A carrier robot's batteries slide out through a door at the front of its hull. We need the frame on which that door seals. Heights are from the hull floor's underside, widths from the middle.

- Hull: 350 wide outside, walls and floor 3 thick, open at the end.
- The battery drawer's underside passes at height 9, with a fabric strap 1.5 thick under its middle. Its front is 296 wide, and the bolts on the battery poles reach height 183.5.
- A sloping deck closes the top. Its squeezed foam lies at height 197.8 at the frame's outer face.
- The door is flat, as wide as the hull, and reaches 3 below the floor; from its top edge a lip 298 wide leans in under the deck. It is held by six M6 screws at ±161, at heights 15, 95 and 175, and presses a foam gasket on the frame.
- The drawer's weight rests on runners, not on this piece.
- Splashes; opened for every battery change. Quantity: 200 a year.

The drawer needs nearly the full width of the hull, so the frame can only be narrow. I make it a flat U: two jambs of 25 mm and a sill of 10 mm, with 300 mm between the jambs for the 296 mm drawer and the door's 298 mm lip.

It has no lintel. A bar of 10 mm across the top would leave only 4 mm over the pole bolts, and the deck's foam already closes that edge. The jambs end at 197.8, where they meet it.

The sill runs from 3 below the floor to 7 above its underside. That gives the gasket a land and still leaves 2 mm under the drawer, though only 0.5 mm under its strap, which may brush the sill.

It is laser-cut from 3 mm aluminium 5052, which can be welded to the hull's end, and needs no bend. Six 9 mm holes take M6 rivet nuts. The corners at the sill have a 5 mm radius, and the long edges are broken by 0.3 mm, since hands and cables pass through.

CAD program (build123d, mm):

```python
"""Door frame. It has no lintel: the batteries' poles pass under nothing but the deck's foam.
x runs across from the middle, and y up from the ground, which is 95 below the hull floor's underside."""

import math
from build123d import *

THIN = 2
HULL_T = 3
GASKET_GAP = 1.5
EAVE_GAP = 4
EDGE_BREAK, SHORT_EDGE, SMALL_HOLE = 0.3, 12, 50  # on the outer sheets, whose blanks are too large or thin to tumble and are brushed; the nuts' holes stay sharp
RIVET_NUT_HOLE = {5: 7, 6: 9, 8: 11}
DECK_Z = 386
DECK_X = 340
SLOPE = 48
HULL_X = 419
HULL_Y = 175
DOOR_Y, DOOR_Z, SILL_Z, DOOR_SCREW_Y, DOOR_SCREWS_Z = 150, 92, 102, 161, (110, 190, 270)  # the battery door, at the front
JAMB_X = HULL_X - HULL_T - GASKET_GAP
BOTH = (-1, 1)


def cos(angle):
    return math.cos(math.radians(angle))


def tan(angle):
    return math.tan(math.radians(angle))


def slope_z(x, below=0):
    """Height of the deck's slope at a distance x along the hull from its middle, or of a plane that lies so far below its face."""
    return DECK_Z - (abs(x) - DECK_X) * tan(SLOPE) - below / cos(SLOPE)


def brushed(sheet, edge, seam_z=None, shortest=SHORT_EDGE):
    """A sheet piece with the cut edges of both its sides broken by so much; with 0 it is as the laser leaves it. A butt seam at the height seam_z stays square."""
    # The brush rounds the edges; they are drawn as chamfers, and the short ones are left out
    with BuildPart() as piece:
        add(sheet)
        faces, beside = piece.faces().sort_by(SortBy.AREA), {}
        for face in faces:
            for e in face.edges():
                beside.setdefault(e, []).append(face)
        smooth = lambda e: beside[e][0].normal_at(e @ 0.5).dot(beside[e][-1].normal_at(e @ 0.5)) > 0.9999
        sides = [faces[-1], [face for face in faces if face.normal_at().dot(faces[-1].normal_at()) < -0.999][-1]]
        for face in sides:  # on through the bends, to every flange
            sides += [other for e in face.outer_wire().edges() if smooth(e) for other in beside[e] if other not in sides]
        rims = [wire for face in sides for wire in [face.outer_wire(), *[w for w in face.inner_wires() if w.length > math.pi * SMALL_HOLE]]]
        seam = lambda e: seam_z is not None and all(abs(v.Z - seam_z) < THIN for v in e.vertices())
        if edge:
            chamfer([e for wire in rims for e in wire.edges() if e.length > shortest and not smooth(e) and not seam(e)], edge)
    return piece.part


DOOR_SCREWS = [(s * DOOR_SCREW_Y, z) for s in BOTH for z in DOOR_SCREWS_Z]
JAMB_Z = slope_z(JAMB_X, HULL_T + EAVE_GAP)


def door_surround(inset, top, hole):
    """A sill and two jambs, with x across and y up."""
    outer, bottom = HULL_Y - inset, DOOR_Z + inset
    with BuildSketch() as surround:
        Polygon((-outer, bottom), (outer, bottom), (outer, top), (DOOR_Y, top), (DOOR_Y, SILL_Z), (-DOOR_Y, SILL_Z), (-DOOR_Y, top), (-outer, top), align=None)
        fillet(surround.vertices().filter_by_position(Axis.Y, DOOR_Z - 1, SILL_Z + 1), 5)
        with Locations(*DOOR_SCREWS):
            Circle(hole, mode=Mode.SUBTRACT)
    return surround.sketch


edge = EDGE_BREAK

with BuildPart() as frame:
    extrude(door_surround(0, JAMB_Z, RIVET_NUT_HOLE[6] / 2), HULL_T)

result = brushed(frame.part, edge)
```
